- A ball-shaped carrier for a spray head: it pans, and tilts from 20° down to 30° up, in a round socket of 45 mm radius.
- Datum: the ball's centre, tilt axis along y; x forward, z up, in mm.
- Left: servo disc 20 across and 3 thick, outer face at y 22.5, four M3 threads on a 14 circle.
- Right: a 5 mm shoulder screw from a cheek at y −30, with a 5 × 13 × 4 bearing from y −34 to −38.
- Inside: a yoke of 38 radius. Its nose (top at z −10.5, out to x 37) and rear post (top at z 10, out to x −38) may serve as stops. A standpipe rises to z −29.5 at x −24.
- Above: the head's neck, 45.6 inside, stands at z 36. Two M3 screws cross it at x ±14, z 45, between bosses 20 apart.
- One 2 mm lead passes up into the head; rain must stay off the servos.
- Servo stall: 1.5 N m.
- 20 a year.

The socket asks for a true ball, while the inside needs bosses, stops and a lead way. Printed PA12 gives all of it in one shell with no mould.

The ball has 44 mm radius, 1 mm clear of the socket. A 2.5 mm wall leaves 41.5 mm inside, so the yoke passes. A pocket on the left, open below, drops over the servo disc. At stall each of its four screws carries 1.5 / (4 × 0.007) = 54 N. The right boss has a 13.3 mm seat, in which the bearing is bonded.

Two 6 mm lugs meet the yoke's nose at 22° down and its rear post at 32° up, so a dead servo cannot let the head fall further. The skirt is arched at the rear to pass over the standpipe.

On top, a tongue of 38 × 20 × 16 mm fills the space between the neck's bosses. Its lead way is roofed, with an 11 mm grommet hole, to keep water in the head off the servos.

The model, in build123d:

```python
"""Dome. A ball that pans and tilts in the cover's socket; its tongue carries the head, and has a roof that keeps water in the head off the servos."""

import math
from build123d import *

CLEAR = {2: 2.4, 3: 3.4, 4: 4.5, 5: 5.5, 8: 8.4}  # clearance holes
B695 = (5, 13, 4, 7.6)
LEAD_IN = 0.5
PRINT_GAP = 0.5
BOND_GAP = 0.3
WALL = 2.5  # printed shells
RIGHT, LEFT = -1, 1
SIDES = (RIGHT, LEFT)
SHEET_T = 1.5
GROMMET_HOLE = 11
TILT_STOPS = (-22, 32)
TILT_LUG_X = 33
TILT_LUG = 6
DOME_R = 44
DOME_TOP = 36
DOME_SKIRT, SKIRT_LOWEST = -14, -28.5  # it is arched at the rear, to pass over the standpipe at full tilt
SERVO_W = 20
HORN_D = 20
HORN_PCD = 14
TILT_HORN_Y = 22.5
YOKE_Z = (-14.5, -10.5)
CHEEK_Y = (-30, -22.5)
PIVOT_SHOULDER, PIVOT_BOSS_D, PIVOT_BORE = 8, 19, 10.5
PIVOT_Y = CHEEK_Y[0] - PIVOT_SHOULDER  # under the pivot screw's head
HORN_BOSS_D, HORN_POCKET, HORN_SCREW_GRIP = 26, 2, 3
TONGUE, TONGUE_WAY, TONGUE_SCREW = (38, 20, 16), 16, (14, 45)
COUNTERBORE_D = 6.2


def block(x, y, z):
    """A block between limits."""
    return Solid.make_box(x[1] - x[0], y[1] - y[0], z[1] - z[0], Plane((x[0], y[0], z[0])))


def rod(d, start, end):
    """A round bar from point to point."""
    way = Vector(end) - Vector(start)
    return Solid.make_cylinder(d / 2, way.length, Plane(start, z_dir=way))


def circle_of(pcd, count, start=0):
    return [(pcd / 2 * math.cos(a), pcd / 2 * math.sin(a)) for k in range(count) for a in [math.radians(start + 360 * k / count)]]


HORN_HOLES = circle_of(HORN_PCD, 4)

length, width, height = TONGUE
with BuildPart() as room:
    Sphere(DOME_R - WALL)
    split(bisect_by=Plane.XY.offset(DOME_TOP - WALL), keep=Keep.BOTTOM)
    add(rod(HORN_BOSS_D, (0, TILT_HORN_Y - HORN_POCKET, 0), (0, DOME_R, 0)), mode=Mode.SUBTRACT)
    add(rod(PIVOT_BOSS_D, (0, CHEEK_Y[0] - 1, 0), (0, -DOME_R, 0)), mode=Mode.SUBTRACT)
    add(block((TILT_LUG_X, DOME_R), (-TILT_LUG / 2, TILT_LUG / 2), (YOKE_Z[1], YOKE_Z[1] + TILT_LUG)).rotate(Axis.Y, TILT_STOPS[0]), mode=Mode.SUBTRACT)
    add(block((-DOME_R, -TILT_LUG_X), (-TILT_LUG / 2, TILT_LUG / 2), (SERVO_W / 2, SERVO_W / 2 + TILT_LUG)).rotate(Axis.Y, TILT_STOPS[1]), mode=Mode.SUBTRACT)
with BuildPart() as dome:
    Sphere(DOME_R)
    split(bisect_by=Plane.XY.offset(DOME_TOP), keep=Keep.BOTTOM)
    add(room.part, mode=Mode.SUBTRACT)
    split(bisect_by=Plane.XY.offset(DOME_SKIRT), keep=Keep.TOP)
    split(bisect_by=Plane.XY.rotated((0, TILT_STOPS[1], 0)).offset(SKIRT_LOWEST), keep=Keep.TOP)
    with BuildSketch(Plane.XY.offset(DOME_TOP)):
        RectangleRounded(length, width, 2)
    extrude(amount=height)
    chamfer(dome.edges().group_by(Axis.Z)[-1], LEAD_IN)
    with BuildSketch(Plane.XY.offset(DOME_TOP - WALL)):
        Circle(TONGUE_WAY / 2)
    extrude(amount=height + WALL - SHEET_T, mode=Mode.SUBTRACT)
    add(rod(GROMMET_HOLE, (0, 0, DOME_TOP), (0, 0, DOME_TOP + height)), mode=Mode.SUBTRACT)
    add([rod(CLEAR[3], (s * TONGUE_SCREW[0], -width, TONGUE_SCREW[1]), (s * TONGUE_SCREW[0], width, TONGUE_SCREW[1])) for s in SIDES], mode=Mode.SUBTRACT)
    with BuildSketch(Plane.XZ.offset(-TILT_HORN_Y)):  # drops over the horn
        SlotCenterPoint((0, -HORN_D / 2), (0, 0), HORN_D + PRINT_GAP)
    extrude(amount=HORN_POCKET, mode=Mode.SUBTRACT)
    for x, z in HORN_HOLES:
        seat = (x, TILT_HORN_Y + HORN_SCREW_GRIP, z)
        add([rod(CLEAR[3], (x, TILT_HORN_Y, z), seat), rod(COUNTERBORE_D, seat, (x, DOME_R, z))], mode=Mode.SUBTRACT)
    add([rod(B695[1] + BOND_GAP, (0, PIVOT_Y + B695[2], 0), (0, -DOME_R, 0)), rod(PIVOT_BORE, (0, CHEEK_Y[0], 0), (0, PIVOT_Y, 0))], mode=Mode.SUBTRACT)

result = dome.part
```
